- Background: in each finger of a prosthetic hand an endless loop of braided cord bends the fingertip. One end of the loop has to be anchored in a bronze gear sector, and this part is the anchor.
- Cord: 0.7 mm thick, two strands side by side. It must not be cut or chafed.
- Pull: up to about 150 N over both strands, if the stalled motor's whole torque reaches the cord.
- Place: a 3.4 mm hole straight through the 4 mm thick sector. The strands arrive from the side, through a 1.55 mm hole at mid-thickness.
- The faces of a moving bracket pass 0.1 mm from both sides of the sector, so nothing may stand out.
- A technician must be able to push the anchor out and fit a new cord.
- 1,000 a year.

A knot would need room and would weaken the cord, so the loop simply lies round a waist. The groove is 1.6 mm wide, enough for two 0.7 mm strands side by side. The waist is 1.5 mm thick, about twice the cord, which avoids a sharp bend and leaves a solid core.

The flanges are 3.3 mm across and fill the 3.4 mm hole with just enough play to slide in and take a weak adhesive. They press on the bronze on both sides of the groove, so the pull goes straight into the sector. At 3.8 mm long the bobbin stays below both faces.

The loop is laid round the waist outside the hole and goes in with the bobbin, so both strands must pass the flange that goes in first. A plain flange would crush them: it leaves 0.1 mm of play for a 0.7 mm cord. That flange therefore has a notch 1.6 mm wide through its whole thickness. The notch's floor lies 0.05 mm above the waist, so that the cutter can't nick the waist, and leaves the strands 0.9 mm up to the hole's wall. The notch goes in facing the strands' hole, the flange still bears on the bronze at both sides of it, and the bobbin is pushed out from the notched end.

Slightly tapered ends help it into the hole. It is turned from 303 stainless and its notch is milled in the same chucking, then it is tumbled, because a burr at the groove or the notch would saw through the cord.

CAD program (CadQuery, mm):

```python
"""Tendon bobbin."""

import cadquery as cq

WHEEL_W = 4
BOBBIN_SEAT, BOBBIN_L, BOBBIN_WAIST, BOBBIN_GROOVE = 3.4, WHEEL_W - 0.2, 1.5, 1.6  # the tendon's loop lies round a bobbin in the sector
BOBBIN_NOTCH, NOTCH_FLOOR = 1.6, BOBBIN_WAIST / 2 + 0.05  # both strands pass the leading flange here; the floor stays clear of the waist

BOBBIN_R = BOBBIN_SEAT / 2 - 0.05
BOBBIN_HALF = [(BOBBIN_WAIST / 2, BOBBIN_GROOVE / 2), (BOBBIN_R, BOBBIN_GROOVE / 2), (BOBBIN_R, BOBBIN_L / 2 - 0.3), (BOBBIN_R - 0.1, BOBBIN_L / 2)]
BOBBIN_PROFILE = [*[(r, -z) for r, z in BOBBIN_HALF[::-1]], *BOBBIN_HALF]

bobbin = (
    cq.Workplane("XZ")
    .polyline([(0, -BOBBIN_L / 2), *BOBBIN_PROFILE, (0, BOBBIN_L / 2)])
    .close()
    .revolve(360, (0, 0), (0, 1))
)

# from the groove out through the flange that goes in first; +X faces the strands' hole
notch = (
    cq.Workplane("XY")
    .box(BOBBIN_R, BOBBIN_NOTCH, BOBBIN_L, centered=(False, True, False))
    .translate((NOTCH_FLOOR, 0, -BOBBIN_L))
)

result = bobbin.cut(notch)
```
